- Right half of a toy robot's pelvis: it carries the right hip and closes against a left half at x = 0.
- Datum: x from the robot's middle, y rearward, z from the floor.
- Hip lever: a 10 mm journal turns ±12° at y 5, z 152. The lever's blade ends at x 9.5; the thigh's face is at x 12.5.
- A 4 mm hardened pin at y -9, z 149 must sit tight.
- A 6.5 mm spring at x 6.6, z 162 pushes rearward with up to 12 N; its fitted end is at y 13.
- An 8 mm upright shaft leaves through the top on the z axis.
- The torso's groove is 2.9 mm high from z 175.05, and its web is at x 15.3.
- A motor lead, two 1 mm wires, passes up at y 4.
- The left half brings 2.6 x 8 mm screws at (y -11, z 172.3) and (-11.6, 158.6), with 5.6 mm sockets 1.4 mm deep.
- Worst load: 3 N m sideways from the leg, about 140 N at the journal.
- 100,000 a year.

Journal and pin both run along x, so a half shell drawn along x forms their holes without slides. It is moulded in ABS with 2 mm walls.

The journal runs in a 10.24 mm hole through a boss that starts at x 9.6, just clear of the blade. Less its chamfer, that gives 2.1 mm of bearing: 140 N / (10 x 2.1) = 6.7 MPa. The pin is pressed into a 3.97 mm hole, 5 mm long, chamfered at both mouths.

The spring's pocket is open toward the joint and has a ramp, so the spring slides in with its lever. A 2.6 mm flange reaches x 15 and locks the pelvis into the torso's groove. The lead lies in an open 3 mm slot, so no plug has to be threaded through. Two posts with 2.1 mm pilots enter the sockets and line up the halves.

The model, in FreeCAD:

```python
"""Pelvis right. It is drawn on +x and mirrored at the end, so the finished half lies at negative x; the brief's x is the distance from the middle."""

import math
import FreeCAD as App
import Part
from FreeCAD import Vector

WALL = 2
RIB = 1.4
DRAFT, CORE_DRAFT, PIN_DRAFT = 1.5, 0.7, 0.6
PLAY, GAP, FAR = 0.2, 0.1, 45
TIGHT = 0.03
LEAD_IN = 0.4
PILOT = 2.1
POST_D = 5.4
SPIGOT = 1.4
HIP = (5, 152)  # the pivot
TOP_PIN_D = 4
LINK_STEP = (-14, -3)
LINK_TOP = (HIP[0] + LINK_STEP[0], HIP[1] + LINK_STEP[1])
HUB_D = 10
HUB_PLAY = 0.24
LEAD_Y, LEAD_GROOVE_W, LEAD_GROOVE_X, LEAD_GROOVE_Z = 4, 3, 10.5, 171
PELVIS_X = 12
PELVIS = (0.14, (0.1, 0.1, 0.7, 0.7), (
    (142, -9, 9, 10), (144, -16, 15, PELVIS_X), (153, -17, 16, PELVIS_X), (164, -17, 16, PELVIS_X),
    (171, -17, 16, PELVIS_X), (174, -17, 11.5, PELVIS_X), (180.5, -16, 11, PELVIS_X)))
PELVIS_SCREWS, FLANGE_Z, FLANGE_T = [(-11, 172.3), (-11.6, 158.6)], 175.2, 2.6
FLANGE_X = 15
FLANGE_Y = (-13, 8)
ROCKER_D = 8
HIP_ARM = 8
FORK_T = 3
FORK_W = 10.4
HIP_SPRING_X, HIP_SPRING_Y, HIP_SPRING_Z, HIP_SPRING_D = 6.6, FORK_W / 2, 162, 6.5
HIP_SPRING_L = 7.8


def eased(rows, count):
    """Rows at even steps along the smooth line that the given rows steer."""
    for _ in range(4):
        cuts = [[u + f * (v - u) for u, v in zip(a, b)] for a, b in zip(rows, rows[1:]) for f in (0.25, 0.75)]
        rows = [rows[0], *cuts[1:-1], rows[-1]]
    run = [0]
    for a, b in zip(rows, rows[1:]):
        run.append(run[-1] + math.dist(a[:4], b[:4]))
    out = []
    for s in (run[-1] * i / (count - 1) for i in range(count)):
        k = max(k for k in range(len(rows) - 1) if run[k] <= s)
        out.append([u + (s - run[k]) / (run[k + 1] - run[k]) * (v - u) for u, v in zip(rows[k], rows[k + 1])])
    return out


def edge_at(fine, column, way, at, grow):
    """One edge of the outline at a place, moved out by grow square to itself."""
    reach = []
    for a, b in zip(fine, fine[1:]):
        slope = (b[column] - a[column]) / (b[0] - a[0])
        foot = min(max(at + grow * way * slope / math.hypot(1, slope), a[0]), b[0])
        if abs(foot - at) <= abs(grow) + 1e-9:
            reach.append(way * (a[column] + slope * (foot - a[0])) + math.copysign(math.sqrt(max(grow ** 2 - (foot - at) ** 2, 0)), grow))
    return way * (max(reach) if grow > 0 else min(reach))


def skin(form, grow=0.0):
    """One side of a sculpted body, grown or shrunk by grow. It stands on its parting plane; a room runs 1 beyond."""
    soft, bevels, rows = form
    rows = [(*row, *bevels) for row in rows]
    fine, lean, wires = eased(rows, 120), math.tan(math.radians(DRAFT)), []
    first, last = rows[0][0] - min(grow, 0), rows[-1][0] + min(grow, 0)
    for at, *sizes, c0, c1, s0, s1 in eased(rows, 3 * len(rows) - 3):
        share = (at - rows[0][0]) / (rows[-1][0] - rows[0][0])
        at = first + share * (last - first)
        u0, u1, h = (edge_at(fine, column, way, at, grow) for column, way in ((1, -1), (2, 1), (3, 1)))
        runs, feet = [], []
        for c, s, moved in ((c0, s0, sizes[0] - u0), (c1, s1, u1 - sizes[1])):
            run, rise = c * (sizes[1] - sizes[0]), (1 - s) * sizes[2]
            half = math.atan2(rise, run) / 2
            runs.append(max(run + moved * (1 - math.tan(half)), 0.3))
            feet.append(min(max(h - rise - (h - sizes[2]) * (1 - math.tan(math.pi / 4 - half)), 0.15 * h), h - 0.3))
        fit = min(1, 0.92 * (u1 - u0) / sum(runs))
        corners = [(u0 - lean, -1), (u0 + lean * feet[0], feet[0]), (u0 + fit * runs[0], h),
                   (u1 - fit * runs[1], h), (u1 - lean * feet[1], feet[1]), (u1 + lean, -1)]
        poles = [(a[0] + f * (b[0] - a[0]), a[1] + f * (b[1] - a[1])) for a, b in zip(corners, corners[1:]) for f in (soft, 1 - soft)]
        poles = [Vector(w, u, at + lean * (1 - 2 * share) * w) for u, w in (corners[0], *poles[1:-1], corners[-1])]
        curve = Part.BSplineCurve()
        curve.buildFromPolesMultsKnots(poles, [3, 1, 1, 1, 1, 1, 1, 1, 3], list(range(9)), False, 2)
        wires.append(Part.Wire([curve.toShape(), Part.makeLine(poles[-1], poles[0])]))
    body = Part.makeLoft(wires, True, False, False, 8)
    return body if grow < 0 else body.common(Part.makeBox(FAR, 2 * FAR, 2 * FAR, Vector(0, -FAR, 120)))


def rod(at, d, start, end, draft=0.0):
    """A round boss or core pin along x, d across at start and widening toward end by its draft."""
    length, base, way = end - start, Vector(start, *at), Vector(1, 0, 0)
    if draft:
        return Part.makeCone(d / 2, d / 2 + length * math.tan(math.radians(draft)), length, base, way)
    return Part.makeCylinder(d / 2, length, base, way)


def bore(at, d, mouth, end):
    """A cored hole, d across at its mouth and narrowing toward its end."""
    return rod(at, d, mouth, end, -PIN_DRAFT)


def lead_in(at, d, mouth, way, size=LEAD_IN):
    """The chamfer at the mouth of a hole that runs on that way."""
    return Part.makeCone(d / 2 + size, d / 2 - GAP, size + GAP, Vector(mouth, *at), Vector(way, 0, 0))


def tube(at, d, inside, start, end):
    return rod(at, d, start, end, CORE_DRAFT).cut(bore(at, inside, start, end))


def rect(u0, u1, v0, v1):
    return [(u0, v0), (u1, v0), (u1, v1), (u0, v1)]


def widened(points, grow):
    """A polygon that runs anticlockwise, with its sides moved out by grow."""
    points = [Vector(u, v, 0) for u, v in points]
    ways = []
    for a, b in zip(points, points[1:] + points[:1]):
        side = (b - a).normalize()
        ways.append(Vector(side.y, -side.x, 0))
    return [p + (a + b) * (grow / (1 + a.dot(b))) for p, a, b in zip(points, ways[-1:] + ways, ways)]


def prism(start, end, points, draft):
    """An outline of (y, z) extruded along x; it narrows toward end by its draft."""
    less = abs(end - start) * math.tan(math.radians(draft))
    wires = []
    for x, grow in ((start, 0), (end, -less)):
        corners = [Vector(x, p.x, p.y) for p in widened(points, grow)]
        wires.append(Part.makePolygon(corners + corners[:1]))
    return Part.makeLoft(wires, True, True)


def rib(start, end, u0, u1, v0, v1):
    """A rib whose top, at start, is u0 to u1 by v0 to v1; it thickens toward its root at end."""
    more = abs(end - start) * math.tan(math.radians(CORE_DRAFT))
    return prism(end, start, rect(u0 - more, u1 + more, v0 - more, v1 + more), CORE_DRAFT)


def screw_post(at):
    """The post that a screw's thread bites into, from its spigot to its root within the wall."""
    return tube(at, POST_D, PILOT, -SPIGOT, PELVIS_X - WALL + 0.5)


def pelvis_opening():
    return Part.makeCylinder((ROCKER_D + PLAY) / 2, 14, Vector(0, 0, 176))


def lead_groove(more=0.0):
    """The motor's lead is laid into this open groove, through the flange and up into the torso."""
    half = LEAD_GROOVE_W / 2 + more
    return prism(FLANGE_X + 1, LEAD_GROOVE_X - more, rect(LEAD_Y - half, LEAD_Y + half, LEAD_GROOVE_Z - more, 190), CORE_DRAFT)


def pelvis_flange():
    """It lies in a groove of both torso halves, and tapers as their draft does."""
    lean = math.tan(math.radians(CORE_DRAFT))
    low = [(y, FLANGE_Z + lean * abs(y)) for y in (FLANGE_Y[0], 0, FLANGE_Y[1])]
    return prism(PELVIS_X - 1, FLANGE_X, [*low, *((y, 2 * FLANGE_Z + FLANGE_T - z) for y, z in reversed(low))], CORE_DRAFT)


def spring_pocket():
    """It is open toward the parting, where its seat has a ramp for the spring's end."""
    seat, z, r = HIP_SPRING_Y + HIP_SPRING_L + 0.03, HIP_SPRING_Z, HIP_SPRING_D / 2 + 0.15
    start = HIP_SPRING_X - r
    side = [(0, seat - 3), (HIP_SPRING_X + r - GAP, seat - 3), (HIP_SPRING_X + r - GAP, seat),
            (start, seat + 0.05), (start - 1.3, seat + 0.8), (0, seat + 0.8)]
    corners = [Vector(x, y, z - r) for x, y in side]
    return Part.Face(Part.makePolygon(corners + corners[:1])).extrude(Vector(0, 0, 2 * r))


def pelvis_half():
    seat, z, r = HIP_SPRING_Y + HIP_SPRING_L, HIP_SPRING_Z, HIP_SPRING_D / 2 + 0.15
    hub_face = HIP_ARM + FORK_T / 2 + GAP
    room = skin(PELVIS, -WALL)
    for tool in (
        rod(LINK_TOP, TOP_PIN_D + 3, 7, FAR, CORE_DRAFT),
        rod(HIP, HUB_D + 3, hub_face, FAR, CORE_DRAFT),
        rib(HIP_SPRING_X - r - 1.3, PELVIS_X, seat - 2, 20, z - r - 1.2, z + r + 1.2),
        lead_groove(RIB),
    ):
        room = room.cut(tool)

    pelvis = skin(PELVIS).fuse(pelvis_flange())
    for tool in (
        room,
        pelvis_opening(),
        lead_groove(),
        spring_pocket(),
        rod(HIP, HUB_D + HUB_PLAY, 0, FAR),
        rod(LINK_TOP, TOP_PIN_D - TIGHT, 0, FAR),
        lead_in(HIP, HUB_D + HUB_PLAY, hub_face, 1, 0.3),
        lead_in(LINK_TOP, TOP_PIN_D, 7, 1),
        lead_in(LINK_TOP, TOP_PIN_D, PELVIS_X, -1),
    ):
        pelvis = pelvis.cut(tool)

    # the wall closes the root of each post's pilot hole
    for at in PELVIS_SCREWS:
        pelvis = pelvis.fuse(screw_post(at))
    return pelvis.removeSplitter()


piece = pelvis_half()

result = piece.mirror(Vector(0, 0, 0), Vector(1, 0, 0))
Part.show(result)
```
